A toy crocodile's lower jaw joins the head to the body and houses a 28 mm loudspeaker, facing down at y 122 under a clamp with its ears at z 13 and two 2.2 mm screws at x ±19, and an upright reed switch, 2.5 x 14 mm, centred at y 176.5, z 51.5 (y forward, z up from the floor). The body's chest is a 2 mm wall with its front at y 101.5. Its top has a gap 44.4 mm wide from z 41.2 to the upper shell at z 44, and shell screws of 2.6 mm stand behind it at (±25, 92.5). Upright lands 3 mm wide at x ±21.5 run down the chest to z 28.5. The head rests on a plane rising 9 degrees forward from z 44 at the chest's front, with screw bosses of 5.4 mm at (±35, 133) and (±17, 165) that reach 1 mm below it. Eight 1.1 mm wires enter over the gap, through a notch in the upper shell 16 mm wide and 5 mm high. A 70 N push at y 175 must not break the neck. Pressing a button that ends at y 132 tips the toy about wheels at y 72. Yearly need: 60,000.

The neck decides this part. A push of 70 N at 73.5 mm makes 5.1 N m, too much to leave to two small screws. A tongue 44 x 2.8 mm passes through the gap and is clamped by the shell screws. Its 40 mm wide hook drops 2 mm behind the chest, and two heels press on the lands below. At 11.7 mm apart they see 440 N, which is 3.6 MPa of tension in the tongue and up to 18 MPa of bending beside the hook. That pulls at the hook's front root, where a sharp corner can at least double these 22 MPa, past the 40 MPa or so that ABS bears. A radius of 0.5 mm holds the rise to about 1.6 times, or 35 MPa. It takes the top of the hook's face, but the hook gives at its tip and bears hardest just below the radius, so the 11.7 mm stand. The body's designer is asked for a chamfer of 0.5 mm on the chest's rear top edge, all along the gap, as the tongue can't seat without it. A rib runs from each heel to the nearest screw tower.

The chin is flat at z 5 and reaches y 146, ahead of the button, so a hard press ends on the floor.

Moulded ABS with 2 mm walls suits the towers, which are hollow so that screws enter from below. Under the loudspeaker are 31 holes of 2.5 mm, with a raised seat round them. A slit sleeve holds the reed switch, which is glued in at its height, and lets its lower lead out. Two fences on the tongue keep the wires between them.

CAD program (CadQuery, mm):

```python
"""Jaw."""

import math
import cadquery as cq

SIDES = (-1, 1)  # left, right; the head points to +y
WALL, THIN, RIB = 2, 1.6, 1.2
DRAFT = 1
PIN_DRAFT = 0.6
GAP = 0.1  # between mouldings that only meet
COVE = 1.5
ROOT = 0.5
BIG = dict(d=2.6, length=10, head=4.9, high=2.1, pilot=2.1, clear=3, boss=5.4)
SMALL = dict(d=2.2, length=6.5, head=4.2, high=1.8, pilot=1.75, clear=2.6, boss=4.6)
TOWER_D, TOWER_BORE = 8.8, 5.8  # the head screws stand at the top of hollow towers
BELLY_Z = 5
SEAM_Z = 44
NECK_Y = 101.5
THROAT = [(0.02, 0.13), (0.1, 0.32), (0.42, 0.62), (0.8, 0.95)]
SHELL_SCREWS = [(s * x, y) for x, y in ((25, 92.5), (37, 28), (36, -57)) for s in SIDES]
TONGUE_W = 44
TONGUE_T = 2.8
FENCE_X, FENCE_H, FENCE_L = 5.4, 4.6, 9  # fences on the tongue keep the wires to the head clear of the closing shells
HOOK, HEEL_X, HEEL_W, HEEL_Z = (40, 2.8, 2), 21.5, 3, 28.5
MOUTH_SLOPE = 9
CHIN_Z, JAW_BACK = BELLY_Z, NECK_Y + 0.6  # the chin reaches forward past the button and meets the floor under a hard press
JAW_LINE = [(0, 184), (10.5, 182.5), (18.6, 178.4), (24.9, 171.6), (30.8, 160.8), (37.7, 151.5), (42.7, 141), (43.4, 127), (40.7, 114), (33.5, 101.5), (18, 94), (0, 92.5)]
CHIN_LINE = [(0, 146), (6, 145.5), (11, 144), (15.5, 142), (19.5, 138.5), (23, 134), (25, 128), (25.5, 121), (24, 113), (19, 106), (10, 102), (0, 101)]
CHEEK_LINE = [(38.5, 112), (43.2, 122), (45.3, 134), (45.3, 143), (43, 145.7), (39.5, 143), (38, 128)]
CHEEK_H = 13
HEAD_SCREWS = [(s * x, y) for x, y in ((35, 133), (17, 165)) for s in SIDES]
SPIGOT = 1  # the head's bosses sink so far into the jaw's towers
REED_AT = (0, 176.5, 51.5)
REED_D = 2.5
SPEAKER_D = 28  # outside diameter
SPEAKER_RIM_H = 0.6  # gasket thickness
SPEAKER_Y, SPEAKER_Z, SPEAKER_SCREW_X, SPEAKER_CLAMP_H = 122, CHIN_Z + WALL + 1, 19, 5.5
SPEAKER_CLAMP_Z = SPEAKER_Z + SPEAKER_RIM_H + 0.5


def tan(degrees):
    return math.tan(math.radians(degrees))


def mouth_z(y):
    return SEAM_Z + (y - NECK_Y) * tan(MOUTH_SLOPE)


def group(solids):
    """Several solids on one stack."""
    return cq.Workplane().newObject(solids)


def block(x0, x1, y0, y1, z0, z1, draft=PIN_DRAFT):
    """A block that has its size at z0 and narrows toward z1."""
    width, depth, d = abs(x1 - x0), abs(y1 - y0), abs(z1 - z0) * tan(draft)
    return (
        cq.Workplane(origin=((x0 + x1) / 2, (y0 + y1) / 2, z0))
        .rect(width, depth)
        .workplane(offset=z1 - z0)
        .rect(width - 2 * d, depth - 2 * d)
        .loft(ruled=True)
        .val()
    )


def post(x, y, z0, z1, d, draft=PIN_DRAFT):
    """A round post that has the diameter d at z0 and narrows toward z1."""
    high, base, way = abs(z1 - z0), cq.Vector(x, y, z0), cq.Vector(0, 0, math.copysign(1, z1 - z0))
    if draft:
        return cq.Solid.makeCone(d / 2, d / 2 - high * tan(draft), high, base, way)
    return cq.Solid.makeCylinder(d / 2, high, base, way)


def nearest(part, *points):
    """The edge that passes each of these points."""
    edges = part.edges().vals()
    return part.newObject([min(edges, key=lambda edge: edge.distance(cq.Vertex.makeVertex(*point))) for point in points])


def beyond(y, lean, way):
    """All that lies ahead of (way 1) or behind (-1) a plane that crosses the seam at y and leans back."""
    low, high = ((y - (z - SEAM_Z) * tan(lean), z) for z in (-10, 110))
    corners = [low, high, (way * 260, high[1]), (way * 260, low[1])]
    return cq.Workplane("YZ", origin=(-80, 0, 0)).polyline(corners).close().extrude(160)


def boss(x, y, top, floor, screw):
    """A drafted boss for this screw, with a rounded root on a flat floor."""
    r = screw["boss"] / 2
    foot = r + (top - floor) * tan(DRAFT)
    t = ROOT * tan((90 - DRAFT) / 2)  # from the corner to the ends of the root's arc
    lean = math.radians(DRAFT)
    return (
        cq.Workplane("XZ", origin=(x, y, 0))
        .moveTo(0, top)
        .lineTo(0, floor - ROOT)
        .lineTo(foot + 2 * ROOT, floor - ROOT)
        .lineTo(foot + 2 * ROOT, floor)
        .lineTo(foot + t, floor)
        .tangentArcPoint((foot - t * math.sin(lean), floor + t * math.cos(lean)), relative=False)
        .lineTo(r, top)
        .close()
        .revolve(360, (0, 0, 0), (0, 1, 0))
        .val()
    )


def pilot(x, y, z, screw, depth):
    """The hole for a thread-forming screw in a boss that ends at z."""
    return post(x, y, z + 0.5, z - depth, screw["pilot"] + GAP)


def both_sides(*points):
    """These points, left and right."""
    return [(side * x, y, z) for x, y, z in points for side in SIDES]


def relaxed(points):
    """Points along the smooth curve that runs from the first of points to the last, close by the others."""
    p = [points[0] * 2 - points[1], *points, points[-1] * 2 - points[-2]]
    return [v for a, b, c, d in zip(p, p[1:], p[2:], p[3:]) for v in ((a + b * 4 + c) * (1 / 6), (a + (b + c) * 23 + d) * (1 / 48))] + [p[-2]]


def rib(start, end, shares):
    a, b = cq.Vector(*start), cq.Vector(*end)
    return [a, *(cq.Vector(a.x + (b.x - a.x) * f, a.y + (b.y - a.y) * f, a.z + (b.z - a.z) * g) for f, g in shares), b]


def flipped(p):
    return cq.Vector(-p.x, p.y, p.z)


def spacing(rings):
    spots = [0.0]
    for i in range(len(rings[0]) - 1):
        spots.append(spots[-1] + sum((r[i + 1] - r[i]).Length for r in rings) / len(rings))
    return spots


def loop(half, spots):
    """A smooth closed outline through a right half that starts and ends on x = 0."""
    ways = [cq.Vector(half[1].x / spots[1], 0, 0), cq.Vector(-half[-2].x / (spots[-1] - spots[-2]), 0, 0)]
    right = cq.Edge.makeSpline(list(half), tangents=ways, parameters=spots, scale=False)
    left = cq.Edge.makeSpline([flipped(p) for p in half[::-1]], tangents=ways[::-1], parameters=[spots[-1] - s for s in spots[::-1]], scale=False)
    return cq.Wire.assembleEdges([right, left])


def skin(ribs, inset=0):
    """A smooth solid over ribs that run from a flat rim to a flat cap. With inset it lies so far inside, and runs past the rim."""
    net = [list(ring) for ring in zip(*ribs)]
    spots = spacing(net)
    if inset:
        rim, cap = [(r[len(r) // 2] - r[0]).cross(r[-1] - r[0]).normalized() for r in (net[0], net[-1])]
        hand, inner = math.copysign(1, rim.dot(net[-1][0] - net[0][0])), []
        for k, r in enumerate(net):
            row = [flipped(r[1]), *r, flipped(r[-2])]
            along = [(p - a).normalized() + (b - p).normalized() for a, p, b in zip(row, r, row[2:])]
            legs = [[t.cross(q - p).normalized() for t, p, q in zip(along, net[j], net[j + 1])] for j in (max(k - 1, 0), min(k, len(net) - 2))]
            inner.append([p - (m + n).normalized() * (inset * hand / math.sqrt((m + n).Length / 2)) for p, m, n in zip(r, *legs)])
        inner[0] = [p - (q - p) * ((rim.dot(p - net[0][0]) + hand) / rim.dot(q - p)) for p, q in zip(*inner[:2])]
        inner[-1] = [p - cap * (cap.dot(p - net[-1][0]) + inset * hand) for p in inner[-1]]
        net = inner
    rings = list(zip(*map(relaxed, zip(*net))))
    return cq.Solid.makeLoft([loop(r, spots) for r in rings])


def jaw_skin(inset=0):
    return skin([rib((*a, mouth_z(a[1])), (*b, CHIN_Z), THROAT) for a, b in zip(JAW_LINE, CHIN_LINE)], inset)


def heels(y0, y1, draft):
    """Upright pads where chest and jaw bear on each other."""
    return [block(side * (HEEL_X - HEEL_W / 2), side * (HEEL_X + HEEL_W / 2), y0, y1, SEAM_Z - TONGUE_T, HEEL_Z, draft) for side in SIDES]


def head_boss_z(y):
    return mouth_z(y) - SPIGOT


def cheek(side):
    rings = []
    for down, tuck, shrink in ((0, 0, 1), (CHEEK_H, 5.5, 0.6)):
        points = [(side * (x - tuck), 133 + (y - 133) * shrink) for x, y in CHEEK_LINE]
        outline = [cq.Vector(x, y, mouth_z(y) - down) for x, y in points[-1:] + points[:-1]]
        rings.append(cq.Wire.assembleEdges([cq.Edge.makeSpline(outline, periodic=True)]))
    return cq.Solid.makeLoft(rings, True)


def sound_holes():
    pitch = 3.9
    spots = [((i + j / 2) * pitch, j * pitch * math.sin(math.radians(60))) for i in range(-4, 5) for j in range(-4, 5)]
    return [(x, SPEAKER_Y + y) for x, y in spots if math.hypot(x, y) < SPEAKER_D / 2 - 3.5]


def reed_sleeve():
    """Slit toward the rear for the lower lead."""
    x, y, z = REED_AT
    sleeve = cq.Workplane(obj=post(x, y, z + 3, CHIN_Z, REED_D + 2 * RIB, -PIN_DRAFT))
    return sleeve.cut(group([post(x, y, z + 4, CHIN_Z - 1, REED_D + 0.35), block(x - 0.9, x + 0.9, y - 5, y, z + 4, CHIN_Z - 1)]))


def neck_brace(side, foot):
    """A rib from the heel to the tower of the nearest head screw."""
    start, (x, y) = cq.Vector(side * HEEL_X, JAW_BACK, 0), HEAD_SCREWS[0]
    span = cq.Vector(side * abs(x), y, 0) - start
    brace = block(1, span.Length - 3.5, -THIN / 2, THIN / 2, SEAM_Z + 4.5, foot, -PIN_DRAFT)
    return brace.moved(cq.Location(cq.Plane(start, span, cq.Vector(0, 0, 1))))


def tower_mouths():
    """Where the rear towers' bores run out of the jaw's steep sides."""
    return [block(x, x + math.copysign(10, x), y - TOWER_BORE / 2, y + TOWER_BORE / 2, mouth_z(y) - CHEEK_H - 4, 0, -DRAFT) for x, y in HEAD_SCREWS[:2]]


def fences(y, z):
    """Two ribs between which the wires to the head lie."""
    return [block(side * FENCE_X, side * (FENCE_X + THIN), y - FENCE_L / 2, y + FENCE_L / 2, z - 0.5, z + FENCE_H) for side in SIDES]


floor, front = CHIN_Z + WALL, SHELL_SCREWS[1]
clamp_z = SPEAKER_CLAMP_Z + SPEAKER_CLAMP_H - THIN

room = cq.Workplane(obj=jaw_skin(WALL)).cut(beyond(JAW_BACK + WALL, DRAFT, -1))
room = room.cut(group(
    [post(x, y, mouth_z(y) - 0.2, CHIN_Z - 1, TOWER_D, -PIN_DRAFT) for x, y in HEAD_SCREWS]
    + [neck_brace(side, CHIN_Z - 1) for side in SIDES]
))
back, (tower_x, tower_y) = JAW_BACK + WALL, HEAD_SCREWS[1]
room = nearest(room, (0, back, floor), *both_sides((HEEL_X - 1, back, HEEL_Z), (HEEL_X - 4, back, floor + 1))).fillet(COVE)
nook = [(HEEL_X + 2, back, HEEL_Z), (tower_x - 4, back, HEEL_Z), ((HEEL_X + tower_x) / 2 + 1, SPEAKER_Y - 5, 2 * floor)]  # between brace, back wall and side
room = nearest(room, *both_sides(*nook, *((x, tower_y - TOWER_D / 2, SEAM_Z - 5) for x in (tower_x, tower_x - 4)), (*HEAD_SCREWS[3], floor))).fillet(ROOT)
room = room.cut(group(reed_sleeve().solids().vals() + [boss(side * SPEAKER_SCREW_X, SPEAKER_Y, clamp_z, floor, SMALL) for side in SIDES]))

jaw = (
    cq.Workplane(obj=jaw_skin())
    .union(group([cheek(side) for side in SIDES]))
    .cut(beyond(JAW_BACK, DRAFT, -1))
    .cut(room)
    .union(group([neck_brace(side, SEAM_Z - 1) for side in SIDES]))  # they stand up into the head
)

# the tongue that the body shells clamp
tongue_at = (0, front[1], SEAM_Z - TONGUE_T)
tongue = (
    cq.Workplane(origin=tongue_at)
    .slot2D(2 * front[0] + TOWER_D, TOWER_D)
    .pushPoints([(side * front[0], 0) for side in SIDES])
    .circle(BIG["clear"] / 2)
    .extrude(TONGUE_T)
    .union(cq.Workplane(origin=tongue_at).box(TONGUE_W, JAW_BACK + 1 - front[1], TONGUE_T, centered=(True, False, False)))
)
jaw = jaw.union(tongue).union(group(fences(JAW_BACK + 1 - FENCE_L / 2, SEAM_Z)))
hook_y = NECK_Y - WALL - 1.5 * GAP
jaw = jaw.union(group([
    block(-HOOK[0] / 2, HOOK[0] / 2, hook_y - HOOK[1], hook_y, SEAM_Z - TONGUE_T, SEAM_Z - TONGUE_T - HOOK[2]),
    *heels(NECK_Y + GAP / 2, JAW_BACK + 1, PIN_DRAFT),
]))
jaw = nearest(jaw, *((0, y, SEAM_Z - TONGUE_T) for y in (hook_y - HOOK[1], hook_y, JAW_BACK))).fillet(ROOT)  # the roots of hook and tongue; a chamfer on the chest clears the hook's front one

# the speaker's seat
r = SPEAKER_D / 2
seat = (
    cq.Workplane("XZ", origin=(0, SPEAKER_Y, 0))
    .polyline([(r - 2, floor - 0.5), (r + 1.4, floor - 0.5), (r + 1.4, SPEAKER_Z + 2), (r + 0.15, SPEAKER_Z + 2), (r + 0.15, SPEAKER_Z), (r - 2, SPEAKER_Z)])
    .close()
    .revolve(360, (0, 0, 0), (0, 1, 0))
)
jaw = jaw.union(seat)
jaw = jaw.cut(group([post(x, y, CHIN_Z - 1, floor + 0.5, 2.5, 0) for x, y in sound_holes()]))
jaw = jaw.cut(group(
    [post(x, y, head_boss_z(y) - WALL, CHIN_Z - 1, TOWER_BORE, -PIN_DRAFT) for x, y in HEAD_SCREWS]
    + [post(x, y, head_boss_z(y), head_boss_z(y) + 2, BIG["boss"] + 0.4, 0) for x, y in HEAD_SCREWS]
    + tower_mouths()
))
jaw = jaw.cut(group(
    [post(x, y, head_boss_z(y) - 3, head_boss_z(y) + 1, BIG["clear"], 0) for x, y in HEAD_SCREWS]
    + [pilot(side * SPEAKER_SCREW_X, SPEAKER_Y, clamp_z, SMALL, 5.8) for side in SIDES]
))

result = jaw
```
